A hand lamp's bulb and turning shade need a guard that the user can take off by hand to change the bulb. From the lamp's base rim, the body ends in a bead of 1.2 mm radius centred at 27.1 mm radius and 94.2 mm height, on which lie the head plate's 0.6 mm rim and, over it, the shade's flange, both 54.2 mm across and the flange's top at 96.5 mm, which the guard must clamp; the shade rises to 151.5 mm, narrowing from 47 to 37 mm across, and fingers must reach it. An open ring of 2.5 mm spring wire locks the guard at 98.8 mm, seated on 54 mm diameter and pressing inwards with about 52 N in all, and a hanging eye with a 2 × 4 mm tang stands on a flat at 155 mm and may be pulled with 30 N. Yearly need: 10,000.

The guard must be open, springy and quick to remove. One cross-shaped blank of 1.2 mm S355 gives crown and four 6 mm straps without a joint. This steel can flex over the bead and return, where a soft drawing sheet would more easily take a set. Roots of 8 mm radius spread the bending where straps meet crown.

Each foot curves round the bead. Its toe bears under the bead at 50° and its shoulder on the edge of the shade's flange at 55°, so the ring's inward push wedges bead and flange together. The ring lies in a groove behind a 0.4 mm hump, which keeps it from creeping up the strap. With the ring slid away, the guard should pull off at 11 to 19 N, still to be tested.

The blank is formed over a domed punch while it has no undercut. Groove and toes are closed in afterwards. The crown has a 2.25 × 4.25 mm slot for the eye's tang.

The part in CadQuery (millimetres):

```python
"""Cage. Its feet spring over the bead. The ring presses them in: the toes bear under the bead, the shoulders on the shade's flange."""

import cadquery as cq
from math import acos, atan2, copysign, cos, degrees, radians, sin, sqrt

SHEET, BODY_D, BASE_D, HEAD_Z = 0.6, 53, 58, 96
BEAD_R = 1.2
STRAP_T, STRAP_W = 1.2, 6
CROWN_Z, CROWN_R, CROWN_W, ROOT_R = 155, 16.5, 28, 8
NECK_D, SEAT_R, SHOULDER, FOOT_R, TOE, TOE_L, TOE_R = 54, 2, 55, 2.3, 50, 1.1, 1.2
HUMP, HUMP_R, RAMP = 0.4, 3, 18  # each strap swells above the ring's groove: height, radius and flank
EYE_T = 2
EYE_FOOT = 7
EYE_TURN = -25
TANG_W = 4
TANG_PLAY = 0.25
SHADE_T = 0.5
FLANGE_D = 54.2
BORE_R = BODY_D / 2 - SHEET
BEAD_AT = cq.Vector(BORE_R + BEAD_R, HEAD_Z - SHEET - BEAD_R)


def radial(radius, angle):
    return cq.Vector(radius * cos(radians(angle)), radius * sin(radians(angle)))


def bent(start, heading, *moves):
    """A line of straights (length) and bends (radius, degrees to the left).

    It is a list of (point, heading): the start, then the middle and the end of each move.
    """
    at = cq.Vector(*start)
    line = [(at, heading)]
    for move in moves:
        if isinstance(move, tuple):
            radius, turn = copysign(move[0], move[1]), move[1]
            centre = at + radial(radius, heading + 90)
            for way in (heading + turn / 2, heading + turn):
                line.append((centre - radial(radius, way + 90), way))
        else:
            line += [(at + radial(move / 2, heading), heading), (at + radial(move, heading), heading)]
        at, heading = line[-1]
    return line


def shell(line, thickness):
    """Sheet metal turned about z from its middle line in (r, z)."""

    def skin(station, side):
        at, heading = station
        return (at + radial(side * thickness / 2, heading + 90)).toTuple()[:2]

    profile = cq.Workplane("XZ").moveTo(*skin(line[0], -1))
    for side, run in ((1, line), (-1, line[::-1])):  # out along one skin, back along the other
        profile = profile.lineTo(*skin(run[0], side))
        for start, middle, end in zip(run[::2], run[1::2], run[2::2]):
            if start[1] == end[1]:
                profile = profile.lineTo(*skin(end, side))
            else:
                profile = profile.threePointArc(skin(middle, side), skin(end, side))
    return profile.close().revolve(360, (0, 0, 0), (0, 1, 0))


def foot_centre():
    """The toe bears under the bead and the shoulder on the edge of the shade's flange, so that the foot wedges them together."""
    toe, shoulder, inside = radial(1, -TOE), radial(1, SHOULDER), FOOT_R - STRAP_T / 2
    a = toe.dot(BEAD_AT) + BEAD_R - inside
    b = shoulder.dot(cq.Vector(FLANGE_D / 2, HEAD_Z + SHADE_T)) - inside
    return cq.Vector(a * shoulder.y - b * toe.y, b * toe.x - a * shoulder.x) * (1 / toe.cross(shoulder).z)


FOOT, NECK_R = foot_centre(), (NECK_D - STRAP_T) / 2
SHOULDER_L = (FOOT.x + FOOT_R * cos(radians(SHOULDER)) - NECK_R - SEAT_R * (1 - cos(radians(SHOULDER)))) / sin(radians(SHOULDER))
RING_Z = FOOT.y + (FOOT_R + SEAT_R) * sin(radians(SHOULDER)) + SHOULDER_L * cos(radians(SHOULDER))
RAMP_L = (HUMP - (SEAT_R + HUMP_R) * (1 - cos(radians(RAMP)))) / sin(radians(RAMP))
HUMP_Z = RING_Z + (SEAT_R + HUMP_R) * sin(radians(RAMP)) + RAMP_L * cos(radians(RAMP))


def cage_line(closed=True):
    """Crown, tapered strap, hump, groove for the ring, shoulder, and foot round the bead. Until it is closed it has no undercut."""
    top = CROWN_Z - STRAP_T / 2
    span = cq.Vector(NECK_R + HUMP - HUMP_R, HUMP_Z) - cq.Vector(EYE_FOOT / 2, top - CROWN_R)
    taper = degrees(atan2(span.y, span.x) + acos((CROWN_R - HUMP_R) / span.Length))
    if closed:
        groove = [(HUMP_R, -taper - RAMP), RAMP_L, (SEAT_R, RAMP + SHOULDER)]
        foot = [(FOOT_R, -SHOULDER - TOE), TOE_L]
    else:
        groove = [(HUMP_R, -taper), RAMP_L + radians(RAMP) * (HUMP_R + SEAT_R), (SEAT_R, SHOULDER)]
        foot = [(FOOT_R, -SHOULDER), TOE_L + radians(TOE) * FOOT_R]
    return bent((0, top), 0, EYE_FOOT / 2, (CROWN_R, taper - 90), sqrt(span.Length ** 2 - (CROWN_R - HUMP_R) ** 2),
                *groove, SHOULDER_L, *foot)


def cross(span, height):
    """Four straps that spread from an eight-sided crown."""
    crown = cq.Workplane("XY").rect(CROWN_W, CROWN_W).extrude(height).rotate((0, 0, 0), (0, 0, 1), 45)
    return (
        cq.Workplane("XY").rect(span, STRAP_W).extrude(height)
        .union(cq.Workplane("XY").rect(STRAP_W, span).extrude(height))
        .union(crown)
        .edges("|Z")
        .edges(cq.selectors.BoxSelector((-CROWN_W, -CROWN_W, 0), (CROWN_W, CROWN_W, height)))
        .fillet(ROOT_R)
    )


closed = True

cage = shell(cage_line(closed), STRAP_T).intersect(cross(2 * BASE_D, 2 * CROWN_Z))

tips = cage.val().BoundingBox().zmin
half = STRAP_W / 2 + 0.01
bulge = TOE_R * (1 - sqrt(0.5))
for side in ("XZ", "YZ"):  # round the corners of the feet
    corners = (
        cq.Workplane(side)
        .center(0, tips)
        .moveTo(-half, TOE_R)
        .threePointArc((-half + bulge, bulge), (-half + TOE_R, 0))
        .lineTo(half - TOE_R, 0)
        .threePointArc((half - bulge, bulge), (half, TOE_R))
        .lineTo(half, -TOE_R)
        .lineTo(-half, -TOE_R)
        .close()
        .extrude(BASE_D, both=True)
    )
    cage = cage.cut(corners)

eye = (
    cq.Workplane("XY")
    .box(EYE_T + TANG_PLAY, TANG_W + TANG_PLAY, 4 * STRAP_T)
    .rotate((0, 0, 0), (0, 0, 1), EYE_TURN)
    .translate((0, 0, CROWN_Z))
)
cage = cage.cut(eye)

result = cage
```
